We need the lid over the battery bay of a hexacopter that is hired out for field work. Datum: the middle of the lid's lower edge, z up, x across.

It stays for good on a flat aluminium ring, 334 mm outside and 312 mm inside. Three thumb screws stand on the ring's tabs at radius 173 mm: 9 mm thick for the first 4 mm, then a 14 mm knob up to 12 mm. Each floats 1.7 mm radially, and fingers must get round it.

Below lie two packs that fill x = ±92, y = ±103.5 up to z = 30, with corners rounded 4 mm. Their straps reach x = ±93.5 and z = 33.

Crews lift the lid at every battery change. It sees showers, sun, −10 to +40 °C and 10 m/s of air. 120 a year.

The lid carries only handling and wind, so a thin skin will do. At 120 a year I thermoform it from ABS to a 1.3 mm wall and paint it black; one simple tool is enough.

Forming wants walls that slope, and so do the thumb screws. The round side leans in 0.9 mm for each mm of height. At the knobs' underside it has drawn back to radius 163.5 mm, which leaves 0.8 mm when a knob floats fully inward. The screw's 9 mm foot then stands only 0.1 mm off the lid's trimmed edge, so the adhesive's bead goes on the inside, and none may stand out at the tabs.

A ridge 53 mm high, about 164 mm wide at its top and 218 mm at its foot, covers the packs, and its flanks pass the straps by about 3 mm. The low facets beside it fall outward, so rain runs off. The edge is trimmed blunt at 333.4 mm and bonded to the ring.

The weak point is heat: over 40 K, ABS grows about 0.9 mm more than aluminium across that diameter. The bond needs an elastic adhesive and a test.

The model, in build123d:

```python
"""Canopy."""

import functools
from build123d import *

RIM_R = 167
CANOPY_WALL, CANOPY_DEBURR = 1.3, 0.3
CANOPY_H, CANOPY_TOP_R, CANOPY_CROWN, CANOPY_EDGE = 53, 119, 30, 4
RIDGE_X, FACET_X, FACET_Z, FACET_FALL = 82, 109, 15, 4
CANOPY_SLOPE = (RIM_R - CANOPY_TOP_R) / CANOPY_H


@functools.cache
def canopy_skin(wall, skirt=0):
    """The canopy's outer form, or with a wall the room under it; the skirt carries it on below the edge."""
    below, lean = 20, (FACET_X - RIDGE_X) / (CANOPY_H - FACET_Z)
    with BuildPart() as skin:
        with BuildSketch(Plane.YZ) as dome:
            Polygon((-RIM_R - below * CANOPY_SLOPE, -below), (RIM_R + below * CANOPY_SLOPE, -below), (CANOPY_TOP_R, CANOPY_H), (-CANOPY_TOP_R, CANOPY_H), align=None)
            fillet(dome.vertices().group_by(Axis.Y)[-1], CANOPY_CROWN)
            if wall:
                offset(amount=-wall, kind=Kind.INTERSECTION)
            split(bisect_by=Plane.YZ)
        revolve(axis=Axis.Z)
        with BuildSketch(Plane.XZ) as scoop:  # the ridge's flank and the low facet beside it
            Polygon((RIDGE_X - 10 * lean, CANOPY_H + 10), (FACET_X, FACET_Z), (RIM_R + 10, FACET_Z - FACET_FALL), (RIM_R + 10, CANOPY_H + 10), align=None)
            fillet(scoop.vertices().sort_by(Axis.X)[1], CANOPY_EDGE)
            if wall:
                offset(amount=wall, kind=Kind.INTERSECTION)
            mirror(about=Plane.YZ)
        extrude(amount=RIM_R + 30, both=True, mode=Mode.SUBTRACT)
        fillet(skin.edges(Select.NEW), CANOPY_EDGE - wall)
        split(bisect_by=Plane.XY.offset(-skirt))
    return skin.part


with BuildPart() as canopy:
    add(canopy_skin(0))
    add(canopy_skin(CANOPY_WALL, 1), mode=Mode.SUBTRACT)
    Cylinder(RIM_R - CANOPY_DEBURR, 4 * CANOPY_H, mode=Mode.INTERSECT)  # the trimmed edge is left blunt

result = canopy.part
```
